Waste from an injection valve arrives in a thin steel capillary and must go on into a drain hose, without ever siphoning the valve. Design the fitting between them; we need 1,000 a year.

It stands in an 8.4 mm hole through a sheet and washer, together 3.1 mm thick. z 0 is the washer's top. The capillary, 1.6 mm thick, hangs down on the axis, and its open end is fixed at z 1.2, level with the needle's seat in the injection port that feeds the valve. That end must hang in air: it may touch neither the fitting nor standing liquid. The hose below has a 4 mm bore and is pushed on by hand.

Room above the sheet is 20 mm across and 14 mm high. The liquids are solvents and buffer salts at no pressure. The hose may be tugged when the waste bottle is changed.

To break the siphon, the fitting is an open cup and not a sealed joint. It is made from 12 mm hexagon bar of stainless 316 and turned at both ends.

The cup's bore is 4 mm, which leaves 1.2 mm of air round the capillary. Its rim is at z 11 and its floor at z −4, so the capillary ends 5.2 mm above the floor. A 2.5 mm hole drains it downward.

The 4 mm high hexagon seats on the washer and takes a spanner. Below it an M8 thread reaches z −9, enough for a 4 mm nut under the 3.1 mm of sheet and washer. The thinnest wall that carries load is the hose stem's, 0.75 mm. Its 7.7 mm² carry a straight tug of 50 N at about 7 MPa. The same tug sideways at the barb's tip, 7 mm below the thread, bends the stem to about 66 MPa, a third of the 205 MPa at which soft 316 yields.

The hose goes over a 4.8 mm barb on a 4 mm stem and is held by its own stretch.

The model, in build123d:

```python
"""Waste union. An open cup with a hose barb. The waste capillary hangs free in it and ends level with the needle's seat, so that nothing siphons the injection port."""

from math import radians, tan
from build123d import *

M2, M2_5, M3, M4, M6, M8, M10 = 2, 2.5, 3, 4, 6, 8, 10
UNF10 = 4.83  # 10-32 UNF, the port for 1/16 inch tube
PITCH = {M2: 0.4, M2_5: 0.45, M3: 0.5, M4: 0.7, UNF10: 0.794, M6: 1, M8: 1.25, M10: 1}
RELIEF = {M4: 1.5, M6: 1.5, M8: 2, M10: 1.5}
WASTE_AF, WASTE_HEX, WASTE_NECK, WASTE_TAIL = 12, 4, (8, 11), 9
WASTE_ROOM, WASTE_BORE, WASTE_BARB, WASTE_STEM = (4, 15), 2.5, (4.8, 3), (4, 4)
AXES = {"x": (1, 0, 0), "y": (0, 1, 0), "z": (0, 0, 1)}


def across(axis, level):
    """The sketch plane square to an axis: it is drawn in (y, z), (x, z) or (x, y)."""
    return {"x": Plane.YZ.offset(level), "y": Plane.XZ.offset(-level), "z": Plane.XY.offset(level)}[axis]


def pull(sketch, axis, span, mode=Mode.ADD, taper=0):
    way = Vector(AXES[axis]) * (1 if span[1] > span[0] else -1)
    extrude(sketch.sketch, amount=abs(span[1] - span[0]), dir=way, mode=mode, taper=taper)


def holes(axis, span, d, points=((0, 0),), mode=Mode.SUBTRACT):
    with BuildSketch(across(axis, span[0])) as sketch:
        with Locations(*points):
            Circle(d / 2)
    pull(sketch, axis, span, mode)


def hexagon(span, af, mode=Mode.ADD):
    with BuildSketch(across("z", span[0])) as sketch:
        RegularPolygon(af / 2, 6, major_radius=False)
    pull(sketch, "z", span, mode)


def turned(profile, mode=Mode.ADD, at=Plane.XY):
    """A profile of (diameter, z), revolved about the z of at."""
    with BuildSketch(Plane(at.origin, at.x_dir, -at.y_dir)) as sketch:
        Polygon(*[(d / 2, z) for d, z, *_ in profile], align=None)
    revolve(sketch.sketch, Axis(at.origin, at.z_dir), mode=mode)


def point_of(d):
    """The length of a twist drill's point."""
    return d / 2 / tan(radians(59))


def blind(mouth, steps):
    """A blind hole into the plane mouth, in steps of (diameter, depth); it ends in the drill's point."""
    profile, top = [(0, 0)], 0
    for d, depth in steps:
        profile, top = profile + [(d, -top), (d, -depth)], depth
    turned(profile + [(0, -top - point_of(steps[-1][0]))], Mode.SUBTRACT, mouth)


def crown(level, d, slope):
    """Turns the corners off a hexagon, from the diameter d on its face at level; slope is in degrees, and negative on an underside."""
    turned([(d, level), (2 * d, level), (2 * d, level - d / 2 * tan(radians(slope)))], Mode.SUBTRACT)


def threaded_end(d, root, tip):
    """Points of (diameter, z) from a shoulder at root to the end at tip: relief, thread and chamfer."""
    way, pitch = (1 if tip > root else -1), PITCH[d]
    neck, relief = round(d - 1.4 * pitch, 1), root + way * RELIEF[d]
    return [(neck, root), (neck, relief), (d, relief), (d, tip - way * (d - neck) / 2), (neck, tip)]


(neck_d, top), (barb_d, barb_l), (stem_d, stem_l) = WASTE_NECK, WASTE_BARB, WASTE_STEM
shoulder = -WASTE_TAIL - stem_l
with BuildPart() as part:
    hexagon((0, WASTE_HEX), WASTE_AF)
    crown(WASTE_HEX, WASTE_AF - 0.5, 30)
    turned([(0, top), (neck_d - 1, top), (neck_d, top - 0.5), (neck_d, 0), *threaded_end(M8, 0, -WASTE_TAIL), (stem_d, -WASTE_TAIL), (stem_d, shoulder), (barb_d, shoulder),
            (barb_d - 1, shoulder - barb_l), (0, shoulder - barb_l)])
    blind(Plane.XY.offset(top), [WASTE_ROOM])
    holes("z", (shoulder - barb_l, top), WASTE_BORE)

result = part.part
```
